The pot grate of a camp stove needs two bars near its middle, one each side; 100,000 a year. This part is one of them. Datum: grate centre, at the mid-height of its 5 mm top wires; y along the bar, in mm.

- The end wires of the grate's frame, 5 mm thick, run across at y ±176.5, z -29. The bar is welded to both.
- Two brace wires, 5 mm thick, pass under it at z -5, along y = ±(32 + x). It is welded there too.
- The ledge below the front end is at z -31.5; the bar stays off it.
- The next bar outward is 48 from the centre at mid-length and 70 at the ends.
- Pans from 80 to 190 across stand over the centre. A 5 kg pot puts 25 N on this bar.
- Open flame, spills, washing.

Small pans set the middle of this bar. At x 16.5 it and its partner lie 33 mm apart, so an 80 mm pan stands on both. Toward the ends the bar swings out to x 37, which keeps it about 33 mm from the next bar outward. That leaves 74 mm between it and its partner at the ends, but a centred 190 mm pan reaches only to y ±95, where the bar is still at x 16.5.

It is one piece of 5 mm 304 wire, bent, since flame and washing would soon strip a coating. Both ends turn down at y ±171.5, just touching the frame's end wires for resistance welding, and stop at z -31, which keeps the front one 0.5 mm above the ledge. The top corners have a 9 mm radius and the waist 25 mm.

Between the brace wires, 97 mm apart and taken as firm supports, the pot bends it by 25 x 97 / 4 = 606 N·mm. A 5 mm wire has a section modulus of 12.3 mm³, so that is 49 MPa, low enough for hot stainless.

The part in FreeCAD (millimetres):

```python
"""Inner bar."""

import math

import FreeCAD as App
import Part
from FreeCAD import Vector

WIRE = 5
WIRE_R = 9
GRATE_L = 353
LEG_Y = GRATE_L / 2 - WIRE
LEG = 31
INNER_BAR = (37, 16.5, 113, LEG)


def bent(points, radii, d):
    """Wire, from the corners and radii of its centre line."""
    corners = [Vector(*p) for p in points]
    edges = []
    start = corners[0]
    for before, corner, after, r in zip(corners, corners[1:], corners[2:], radii):
        back = (before - corner).normalize()
        ahead = (after - corner).normalize()
        half = back.getAngle(ahead) / 2
        setback = r / math.tan(half)
        arc_start = corner + back * setback
        arc_mid = corner + (back + ahead).normalize() * (r / math.sin(half) - r)
        arc_end = corner + ahead * setback
        edges.append(Part.LineSegment(start, arc_start).toShape())
        edges.append(Part.Arc(arc_start, arc_mid, arc_end).toShape())
        start = arc_end
    edges.append(Part.LineSegment(start, corners[-1]).toShape())
    path = Part.Wire(edges)
    profile = Part.Wire(Part.makeCircle(d / 2, corners[0]))
    return path.makePipeShell([profile], True, False)


def bar_path(leg_x, waist_x, waist_y, front_leg):
    return [
        (leg_x, -LEG_Y, -front_leg),
        (leg_x, -LEG_Y, 0),
        (waist_x, -waist_y, 0),
        (waist_x, waist_y, 0),
        (leg_x, LEG_Y, 0),
        (leg_x, LEG_Y, -LEG),
    ], [WIRE_R, 25, 25, WIRE_R]


result = bent(*bar_path(*INNER_BAR), WIRE)
Part.show(result)
```
